This is the lower half of a cap that shuts the rear of a contact housing before PVC is moulded over it at up to 15 MPa; no melt may get in. Taking the housing's rear face as datum and the plane where the cap's halves meet as y = 0, three insulated cores of 3.4 mm pass through at x = -7, 0 and 7 mm, and below the outer two lie open pockets 4.8 mm wide that are free from y = -2 to -4.5 mm and narrow by 0.5 degree a side going forwards. The walls of the contacts in them end 6.7 mm ahead of the datum, must keep 0.2 mm of float and push back with up to 16 N each; on the housing's underside, at x = 0 and y = -2.9 mm, a rib 1.4 mm wide rises forwards to y = -3.5 mm and drops off 8.5 mm ahead of the datum, in a valley 7 mm wide. On both sides of the valley the housing's rear face reaches out to x = ±10.5 mm and down to y = -6.3 mm, its lower corners rounded by 1.8 mm next to the valley and 2 mm outside. Yearly need: 200,000.

Sealing comes first: a 2 mm plate covers the lower half of the housing's rear, and the melt presses it on to the rim. Its half-round notches belong to 3.2 mm holes, so the closed cap squeezes each core's insulation by 0.1 mm all round.

Two plugs, with 0.05 mm of play at each side, fill the pockets' outer halves and reach 6.5 mm forwards. They stop the contacts after the 0.2 mm of float; 16 N on the ends of two 0.6 x 1.8 mm walls is about 7 MPa.

One arm, 1 mm thick at its root, 0.8 mm thick and 3.6 mm wide at its tip, runs 10 mm forwards in the valley. It is slotted for the rib, and the crossbar at its tip rides up the slope and drops in front by 0.4 mm. Bending it over 8.6 mm strains it by 3 x 1 x 0.4 / (2 x 8.6²) = 0.8 %, which PBT-GF30 V0 takes once. It is injection moulded and gated on the rear, behind a plug.

The part in CadQuery (millimetres):

```python
"""C13 cap.

The carrier is the contact housing. Its rear face, the brief's datum, is at z = 24.5 here, and +z points to the rear.
"""

from math import radians, tan
import cadquery as cq

C13_PITCH, C13_OFFSET = 14, 4
BOX_Z = (14.1, 17.8)
POCKET_Z = 4
CARRIER_END, CAP_END, CARRIER_WALL, LIVE_ROOF = 24.5, 26.5, 1.1, 1.8
CARRIER_R, VALLEY_R, KNEE_R, CARRIER_DRAFT = 1.8, 0.6, 2, 0.5
POCKET_W, POCKET_H, POCKET_R = 4.4, 4.6, 0.7
GROOVE_Y, FLOAT = -3.65, 0.2  # for the contact's channel, which floats between the groove's end and a plug
SEAL_D, PLUG_PLAY = 3.2, 0.05  # the cap squeezes each core's insulation by 0.1 all round
ARM_W, ARM_T, ARM_END, ARM_PLAY = 3.6, 1, 14.5, 0.1
RIB_W = 1.4
CATCH_Z = 16


def growth(z):
    """How far the draft has widened the carrier and its pockets at z."""
    return (z - POCKET_Z) * tan(radians(CARRIER_DRAFT))


def plug_section(z):
    """The outline of a pocket at z, less the plug's play at the sides."""
    grow = growth(z)
    return (
        cq.Sketch()
        .rect(POCKET_W + 2 * (grow - PLUG_PLAY), POCKET_H + 2 * grow)
        .vertices()
        .fillet(POCKET_R)
    )


cap_t = CAP_END - CARRIER_END
row = C13_PITCH / 2
wall = CARRIER_WALL + growth(CARRIER_END)
x = POCKET_W / 2 + wall
floor = wall - GROOVE_Y - C13_OFFSET / 2
under = CARRIER_WALL - LIVE_ROOF - (C13_OFFSET + POCKET_H) / 2 - wall

# The plate on the carrier's rear face
corners = [(row - x, -floor, VALLEY_R), (row - x, under, CARRIER_R), (row + x, under, KNEE_R)]
half = [(cx, cy) for cx, cy, _ in corners] + [(row + x, 0)]
plate = (
    cq.Workplane("XY", origin=(0, 0, CARRIER_END))
    .polyline(half + [(-px, py) for px, py in reversed(half)])
    .close()
    .extrude(cap_t)
)
for cx, cy, r in corners:
    for side in (-1, 1):
        corner = (side * cx, cy, CARRIER_END + cap_t / 2)
        plate = plate.edges("|Z").edges(cq.selectors.NearestToPointSelector(corner)).fillet(r)

# The arm, with the rib's room in it open to the rear
arm_rear_w = ARM_W + 2 * (growth(CARRIER_END) - growth(ARM_END))
arm_y = -floor - ARM_T / 2 - ARM_PLAY
arm = (
    cq.Workplane("XY", origin=(0, arm_y, ARM_END))
    .rect(ARM_W, ARM_T - 2 * ARM_PLAY)
    .workplane(offset=CARRIER_END - ARM_END)
    .rect(arm_rear_w, ARM_T)
    .loft(ruled=True)
)
window_z = CATCH_Z - ARM_PLAY
window_w = RIB_W + 2 * ARM_PLAY
window_rear_w = window_w + 2 * (growth(CARRIER_END) - growth(window_z))
window = (
    cq.Workplane("XY", origin=(0, arm_y, window_z))
    .rect(window_w, 2 * ARM_T)
    .workplane(offset=CARRIER_END - window_z)
    .rect(window_rear_w, 2 * ARM_T)
    .loft(ruled=True)
)
arm = arm.cut(window)

# The arm's root beside the plate
root = (
    cq.Workplane("XY", origin=(0, -floor, CARRIER_END))
    .rect(arm_rear_w, 2 * (ARM_T + ARM_PLAY))
    .extrude(cap_t)
)
root_window = (
    cq.Workplane("XY", origin=(0, -floor - ARM_PLAY - ARM_T, CARRIER_END))
    .rect(window_rear_w, 2 * ARM_T)
    .extrude(cap_t)
)

# The plugs for the line and neutral pockets, each filling the half beyond its core
plug_z = BOX_Z[1] + FLOAT
plug_l = CARRIER_END - plug_z
plug = (
    cq.Workplane("XY", origin=(row, -C13_OFFSET / 2, plug_z))
    .placeSketch(
        plug_section(plug_z),
        plug_section(CARRIER_END).moved(cq.Location((0, 0, plug_l))),
    )
    .loft(ruled=True)
)
plug = plug.cut(
    cq.Workplane("XY", origin=(row, -C13_OFFSET / 2, plug_z - 1))
    .box(2 * POCKET_W, 2 * POCKET_H, plug_l + 2, centered=(True, False, False))
)

# The cores' seals
seals = (
    cq.Workplane("XY", origin=(0, 0, CARRIER_END))
    .pushPoints([(-row, 0), (0, 0), (row, 0)])
    .circle(SEAL_D / 2)
    .extrude(cap_t)
)

result = (
    plate.union(root)
    .cut(root_window)
    .cut(seals)
    .union(arm)
    .union(plug)
    .union(plug.translate((-C13_PITCH, 0, 0)))
)
```
